- Lower half of the hand-held charging plug of a pool robot: 12.6 V, 1 A, used at the poolside with wet hands.
- Datum: nose end, on the seam with the upper half; y runs back negative, z up.
- Upper half: body 29.6 wide and 78 long. Screws of 2.9 mm enter it from below at y −22 and −60.
- Socket: 27 wide, 26.5 high, takes 27.5 of the nose. Its floor lies at z −13.25 at y −15.5 and falls to −14.4 at the mouth, y −27.5.
- Two side buttons, 14 long and 19 high, centred at y −38.5, on leaves 13 × 3 rooted between y −68.5 and −63.5; their catches come out at y −24.6 to −20.5.
- Cord 4.5, in a grommet for a 6 hole and 2 wall.
- Push 8 N, pull about 14 N; the cord's weight tips the plug. 20,000 a year.

A half shell in ABS with 2 mm walls suits a part that is dropped on tiles. All openings for buttons, catches and grommet are cut by the seam, so the mould's core forms them and no slide is needed.

The nose is 26.4 mm wide and loose in the socket, and the cord would tip it. Two heels under the nose prevent that. They follow the socket's sloping floor at 0.15 mm over the whole 12 mm, so the plug rests on a length and not on an edge.

Ribs inside do the rest. Forks hold the roots of both spring leaves, a rib behind each button stops it from being pushed too far, and a cross rib near the rear comes up to 1.8 mm below the seam. With the same rib opposite, that leaves 3.6 mm for the 4.5 mm cord. This steadies the cord but doesn't hold it against a pull: a soft sheath (about 10 MPa) squeezed by a fifth presses back with some 5 N per mm, so 7 N on a rib tip 1.4 mm wide, and with a friction of 0.5 the two ribs hold about 7 N, half of the 14 N that it takes to pull the plug out by its cord. So a 2.5 mm cable tie goes round the sheath just in front of the ribs, and the sheath runs on to y −66. Drawn up to 20 N, the tie presses on the sheath with 2π × 20 = 126 N in all, and friction holds some 60 N; if the soft sheath yields and half of that is lost, it is still twice the 14 N. The tie can't pass the 3.6 mm gap, so a pull stops at the ribs and not at the joints. One rib alone would bear it: 14 N at its tip, 9.8 mm from its root, bends a section of 12 × 1.6 mm with 27 MPa, and ABS yields at about 40. The tie's head points up, because the screw well in this half barely leaves room for it. The screws sit in deep wells, 2 mm below the seam, so short ones will do.

The part in build123d (millimetres):

```python
"""Plug bottom."""

from math import atan2, cos, radians, tan
from build123d import *

SOCKET_TILT = 5
SOCKET, SOCKET_FLOOR = (13.5, 13.25), 12  # half width and half height of its mouth; length of its floor
DENT = (3, 7)
SMALL = dict(d=2.9, pilot=2.3, boss=6, clear=3.3)
PLUG_NOSE, PLUG_BODY, PLUG_WALL = (13.2, 28, 12.8), (14.8, 78, 13.6), 2  # half width, length, half height
PLUG_IN = 27.5
PLUG_SCREWS = [(0, -22), (0, -60)]
PLUG_GRIP, PLUG_GRIP_Y = (14, 19, 4.5), -38.5
LEAF, LEAF_X, LEAF_FORKS = (13, 3), 11, (-68.5, -63.5)  # each grip's spring leaf: width and thickness, outer face, the ribs that hold its root
BARB = (7, 1.3)
BARB_Y = (DENT[0] - PLUG_IN - 0.1, DENT[1] - PLUG_IN)
PLUG_STEP = 2.5, -17  # depth and end of the channels that the contacts lie in
GROMMET_D = 6


def rect(half_x, half_y, x=0, y=0):
    return [(x - half_x, y - half_y), (x + half_x, y - half_y), (x + half_x, y + half_y), (x - half_x, y + half_y)]


def span(x0, x1, y0, y1):
    return [(x0, y0), (x1, y0), (x1, y1), (x0, y1)]


def outline(points, r=0, grow=0, z=0):
    """A polygon, given anticlockwise, moved outward by grow, with corners of radius r (one, or one each)."""
    corners, edges = [], []
    for i, point in enumerate(points):
        here = Vector(*point, z)
        come, go = (here - Vector(*points[i - 1], z)).normalized(), (Vector(*points[(i + 1) % len(points)], z) - here).normalized()
        turn = atan2(come.cross(go).Z, come.dot(go))
        out = Vector(come.Y + go.Y, -come.X - go.X).normalized()
        here += out * (grow / cos(turn / 2))
        radius = r[i] if isinstance(r, list) else r
        radius = radius and max(radius + (grow if turn > 0 else -grow), 0.3)
        back = radius * abs(tan(turn / 2))
        corners.append((here - come * back, here - out * (back * tan(turn / 4)), here + go * back, radius))
    for before, (start, middle, end, radius) in zip(corners[-1:] + corners, corners):
        edges.append(Edge.make_line(before[2], start))
        if radius:
            edges.append(Edge.make_three_point_arc(start, middle, end))
    return Wire(edges)


def prism(points, z0, z1, draft=1, r=0, grow=0):
    """That outline at z0, narrowing toward z1 by the draft angle."""
    return Solid.make_loft([outline(points, r, grow, z0), outline(points, r, grow - tan(radians(draft)) * abs(z1 - z0), z1)], ruled=True)


def post(at, d, root, tip, draft=0.6):
    """A boss or core pin along z, d across at its tip."""
    plane = Plane((*at, root), z_dir=(0, 0, tip - root))
    if not draft:
        return Solid.make_cylinder(d / 2, abs(tip - root), plane)
    return Solid.make_cone(d / 2 + tan(radians(draft)) * abs(tip - root), d / 2, abs(tip - root), plane)


def across(points, x0, x1, r=0, draft=0):
    """An outline in y and z, carried from x0 to x1."""
    return Plane.YZ * prism(points, x0, x1, draft, r)


def solid(builder):
    """The one solid that a builder has made."""
    (body,) = builder.part.solids()
    return body


def plug_body(way, inset=0):
    """The outer form of the upper (1) or lower (-1) half; with inset, its hollow."""
    (nose_x, nose, nose_z), (body_x, length, body_z) = PLUG_NOSE, PLUG_BODY
    step, channel_end = PLUG_STEP
    blocks = [(span(-body_x, body_x, -length, -nose), body_z, 3), (span(-nose_x, nose_x, -nose - 8, channel_end if inset and way > 0 else -6), nose_z, 2.6),
              (span(-nose_x + 0.2, nose_x - 0.2, channel_end - 7, 0), nose_z - (step if way > 0 else 0.2), 2.6)]
    shapes = []
    for points, high, r in blocks:
        block = prism(points, 0, way * (high - inset), 1, r, -inset)
        shapes.append(block if inset else block.fillet(r - 0.9, block.edges().group_by(Axis.Z)[-1 if way > 0 else 0]))
    return shapes


def plug_openings(way):
    """For both grips, their barbs and the grommet."""
    length, high, _ = PLUG_GRIP
    grips = [prism(rect(4, length / 2 + 0.1, s * 14, PLUG_GRIP_Y), way * (high / 2 + 0.1), -way, -1) for s in (-1, 1)]
    barbs = [prism(span(s * 12.5 - 2.5, s * 12.5 + 2.5, BARB_Y[0] - 0.3, BARB_Y[1] + 0.3), way * (BARB[0] / 2 + 0.2), -way, -1) for s in (-1, 1)]
    return [*grips, *barbs, Plane.XZ.location * post((0, 0), GROMMET_D, PLUG_BODY[1] - 4, PLUG_BODY[1] + 2, 0)]


def plug_half(way):
    with BuildPart() as half:
        add(plug_body(way))
        add(plug_body(way, PLUG_WALL), mode=Mode.SUBTRACT)
        add(plug_openings(way), mode=Mode.SUBTRACT)
        # Forks for the roots of the grips' leaves, a stop behind each grip, and a rib that steadies the cord and stops its cable tie
        add([prism(rect(3.7, 0.8, s * 9.8, y), way * (PLUG_BODY[2] - 1), way * 1, 0.6) for s in (-1, 1) for y in LEAF_FORKS])
        add([prism(rect(LEAF[1] / 2 + 0.02, 5, s * (LEAF_X - LEAF[1] / 2), sum(LEAF_FORKS) / 2), way * LEAF[0] / 2, 0, -0.5) for s in (-1, 1)], mode=Mode.SUBTRACT)
        add([prism(rect(0.7, 5, s * 6.1, PLUG_GRIP_Y), way * (PLUG_BODY[2] - 1), way * 4, 0.6) for s in (-1, 1)])
        add(prism(rect(6, 0.8, 0, -71), way * (PLUG_BODY[2] - 1), way * 1.8, 0.6))
    return solid(half)


with BuildPart() as bottom:
    add(plug_half(-1))
    # Two heels follow the socket's floor, so that the cord can't tip the plug
    rise = tan(radians(SOCKET_TILT + 0.6)) * SOCKET_FLOOR
    heel = [(-PLUG_NOSE[1] - 3, -12), (-PLUG_IN, 0.15 - SOCKET[1] - rise), (SOCKET_FLOOR - PLUG_IN, 0.15 - SOCKET[1]), (SOCKET_FLOOR - PLUG_IN + 4, -12)]
    add([across(heel, x - 0.9, x + 0.9) for x in (-8, 8)])
    add([post(at, 9.5, 1 - high, 0) for at, high in zip(PLUG_SCREWS, (PLUG_NOSE[2], PLUG_BODY[2]))])
    add([post(at, 6.2, -14, -2) for at in PLUG_SCREWS] + [post(at, SMALL["clear"], -3, 1, 0) for at in PLUG_SCREWS], mode=Mode.SUBTRACT)

result = solid(bottom)
```
